Each wheel of a slow delivery vehicle throws water at the deck above it and needs a guard. There are four wheels, alike in mirrored places: 800 guards a year.

Heights and lengths are from the wheel's axis at rest, widths from the vehicle's middle.
- Tyre: 315 diameter, from 276.5 to 401.5 out
- The wheel moves 30 up and 10 down
- The deck's underside is 234.5 above the axis, with screw points 150 ahead of and behind it, at 282 and 342 out
- The deck's side lip hangs down to 204.5 above the axis; its inner face is 380 out
- The side skirt's face is 386 out, with a wheel arch of 199 radius round the axis
- Stones, mud, salt and vibration at up to 1.65 m/s

At full bump the tyre's top reaches 157.5 + 30 = 187.5 mm. An inner radius of 195 leaves it about 7 mm, and the outer face at 196.5 stays 2.5 mm inside the skirt's arch.

The guard is one strip of 1.5 mm 5052, which needs no welding and does not rust where stones chip the paint. The arc spans 40 degrees each way and runs from 262 to 398 mm out. So it starts inboard of the tyre and shows as a 12 mm lip outside the skirt.

At both ends a narrower leg, 100 mm wide, turns up to the deck and ends in a 25 mm foot with two 5 mm holes. The legs stop at 362 mm out, inside the deck's lip, while the arc passes 8 mm below that lip.

The blank is laser-cut, the arc is rolled between its flat ends, and the legs are bent last, since they fold back over the side where the rolls bear. The outer edge is broken, since it stands where a hand or a shin can meet it. That is not enough at the arc's two outer corners: left square, 12 mm outside the skirt, they could cut a passing leg. So they are rounded to a 10 mm radius in the blank, which lies wholly within the 12 mm lip.

CAD program (CadQuery, mm):

```python
"""Mudguard. An arc over the wheel, hung from the deck by a leg at each end; its origin is the wheel's centre line."""

import math

import cadquery as cq

SKIN = 1.5
TRIM_HOLE = 5
TYRE_D = 315
AXLE_Z = TYRE_D / 2
DECK_Z = 392
GUARD_R = 195
GUARD_SPAN = 40
GUARD_IN = 262
GUARD_OUT = 398
GUARD_LEG = 100
GUARD_FOOT = 25
GUARD_CORNER = 10  # the arc's outer corners stand outside the skirt, where a leg can meet them
GUARD_SCREW_X, GUARD_SCREW_Y = (282, 342), 150


def along(x):
    """An upright plane along the vehicle, for sketches in y and z; it faces right."""
    return cq.Workplane("YZ", origin=(x, 0, 0))


mid, top = GUARD_R + SKIN / 2, DECK_Z - SKIN / 2 - AXLE_Z
sin, cos = math.sin(math.radians(GUARD_SPAN)), math.cos(math.radians(GUARD_SPAN))
knee_y, knee_z = mid * sin + 16 * cos, mid * cos - 16 * sin
foot_y = knee_y + GUARD_FOOT
outer = GUARD_R + SKIN

# bends: radii inside and outside the sheet, and the centres at the knee and at the foot
bend, tight, wide = 1.5 * SKIN, SKIN, 2 * SKIN
low_y, low_z = knee_y - bend, knee_z + bend * math.tan(math.radians((90 + GUARD_SPAN) / 2))
high_y, high_z = knee_y + bend, top - bend

arc = (
    along(GUARD_IN)
    .moveTo(-outer * sin, outer * cos)
    .threePointArc((0, outer), (outer * sin, outer * cos))
    .lineTo(GUARD_R * sin, GUARD_R * cos)
    .threePointArc((0, GUARD_R), (-GUARD_R * sin, GUARD_R * cos))
    .close()
    .extrude(GUARD_OUT - GUARD_IN)
)
leg = (
    along(GUARD_IN)
    .moveTo(outer * sin, outer * cos)
    .lineTo(low_y - tight * sin, low_z - tight * cos)
    .tangentArcPoint((low_y + tight, low_z), relative=False)
    .lineTo(high_y - wide, high_z)
    .tangentArcPoint((high_y, high_z + wide), relative=False)
    .lineTo(foot_y, top + SKIN / 2)
    .lineTo(foot_y, top - SKIN / 2)
    .lineTo(high_y, high_z + tight)
    .tangentArcPoint((high_y - tight, high_z), relative=False)
    .lineTo(low_y + wide, low_z)
    .tangentArcPoint((low_y - wide * sin, low_z - wide * cos), relative=False)
    .lineTo(GUARD_R * sin, GUARD_R * cos)
    .close()
    .extrude(GUARD_LEG)
)
guard = arc.union(leg).union(leg.mirror("XZ"))
guard = guard.faces(">X").edges("%LINE").fillet(GUARD_CORNER)

holes = (
    cq.Workplane("XY", origin=(0, 0, top + SKIN))
    .pushPoints([(x, s * GUARD_SCREW_Y) for x in GUARD_SCREW_X for s in (-1, 1)])
    .circle(TRIM_HOLE / 2)
    .extrude(-2 * SKIN)
)

result = guard.cut(holes)
```
